- Drives silty water through the pump of a dredging robot.
- Duty: at least 35 m³/h at 35 m of head; 3,900 rpm, anticlockwise seen from the motor. Torque 50 N m, peak 58.
- Datum: the shaft's shoulder, with the motor above.
- Shaft below the shoulder: 20 mm diameter for 30.5 mm, then an M12 thread. It has a 6 mm key, 28 mm long. An M12 lock nut holds the piece through a washer with a 13 mm bore, 30 mm across and 5 mm thick.
- A fixed wall lies 2 mm above the shoulder; a flat, replaceable liner lies 44 mm below it, with an 84 mm inlet.
- The piece must pass a 150 mm bore during assembly.
- Stones up to 25 mm arrive with sand.
- 50 needed a year, plus spares.

Head sets the diameter. Vanes 136 mm across run at π × 0.136 × 65 = 27.8 m/s, so u²/g is 79 m. After slip and losses I expect about 37 m at 40 m³/h, to be tested. The 140 mm shroud passes the 150 mm bore.

Sand and stones set the form. The impeller is open below, so nothing can lodge between two shrouds. Four vanes, each 6 mm thick and 33 mm high, leave room for 25 mm stones and run 1 mm above the liner. They sweep back through 60°.

Investment casting forms these curved vanes without milling. The steel is 420, hardened to 50 HRC against wear. The back and bore are turned and the keyway broached before hardening; then the bore is ground and the shroud's back corrected for balance.

The 31 mm hub stands 0.5 mm past the shaft's seat, so the nut clamps the hub through the washer, which spans the 20 mm bore.

The part in OpenSCAD (millimetres):

```openscad
// Impeller. The shroud's back, which meets the shaft's shoulder, lies at z = 23; the motor is toward +z.

$fn = 192;

eps = 0.01;
EDGE = 0.5;  // lead-in chamfer
VOLUTE_FLOOR = -29;
IMPELLER_D = 140;
IMPELLER_TOP = 23;
SHROUD_T = 10;
IMPELLER_HUB_D = 36;
IMPELLER_HUB_L = 31;
VANES = 4;
VANE_T = 6;
VANE_IN = 36;
VANE_WRAP = 60;
WEAR_T = 8;
WEAR_GAP = 1;
PUMP_STUB = 20;
KEY_W = 6;
KEY_RISE = 2.8;  // keyway depth in the hub
FILLET = 1.5;

IMPELLER_FOOT = IMPELLER_TOP - IMPELLER_HUB_L;
VANE_FOOT = VOLUTE_FLOOR + WEAR_T + WEAR_GAP;
SHROUD_FOOT = IMPELLER_TOP - SHROUD_T;

function polar(r, degrees) = [r * cos(degrees), r * sin(degrees)];

// Centre of the circle through three points.
function arc_centre(p, q, s) =
    let (b = q - p, c = s - p, d = 2 * (b.x * c.y - b.y * c.x))
    p + [c.y * (b * b) - b.y * (c * c), b.x * (c * c) - c.x * (b * b)] / d;

// Half the section of a post that flares into the shroud, as (radius, z).
module flared(r, foot) {
    polygon(concat(
        [[0, foot], [r, foot]],
        [for (i = [0:12]) [r + FILLET, SHROUD_FOOT - FILLET] + polar(FILLET, 180 - i * 7.5)],
        [[r + FILLET, SHROUD_FOOT + 1], [0, SHROUD_FOOT + 1]]
    ));
}

module vane() {
    middle = (VANE_IN + IMPELLER_D / 2) / 2;
    start = polar(VANE_IN, 0);
    end = polar(IMPELLER_D / 2 - VANE_T / 2 - 2, -VANE_WRAP);
    centre = arc_centre(start, polar(middle - 1, -0.55 * VANE_WRAP), end);
    r = norm(start - centre);
    a_start = atan2(start.y - centre.y, start.x - centre.x);
    a_end = atan2(end.y - centre.y, end.x - centre.x);

    translate(centre) {
        rotate(a_end)
            rotate_extrude(angle = a_start - a_end, $fn = 384)
                translate([r, 0]) {
                    flared(VANE_T / 2, VANE_FOOT);
                    mirror([1, 0]) flared(VANE_T / 2, VANE_FOOT);
                }
        // rounded ends
        for (a = [a_start, a_end])
            rotate(a)
                translate([r, 0, 0])
                    rotate_extrude() flared(VANE_T / 2, VANE_FOOT);
    }
}

// Shroud, hub and backward-swept vanes; the impeller turns anticlockwise seen from above.
module impeller_body() {
    translate([0, 0, SHROUD_FOOT])
        cylinder(d = IMPELLER_D, h = SHROUD_T);
    rotate_extrude() flared(IMPELLER_HUB_D / 2, IMPELLER_FOOT);
    for (k = [0:VANES - 1])
        rotate(k * 360 / VANES) vane();
}

module bore() {
    r = PUMP_STUB / 2;
    rotate_extrude()
        polygon([
            [0, IMPELLER_FOOT - 1],
            [r, IMPELLER_FOOT - 1],
            [r, IMPELLER_TOP - EDGE],
            [r + EDGE + eps, IMPELLER_TOP + eps],
            [0, IMPELLER_TOP + eps]
        ]);
}

module hub_keyway() {
    translate([0, -KEY_W / 2, -100])
        cube([PUMP_STUB / 2 + KEY_RISE, KEY_W, 200]);
}

difference() {
    impeller_body();
    bore();
    hub_keyway();
}
```
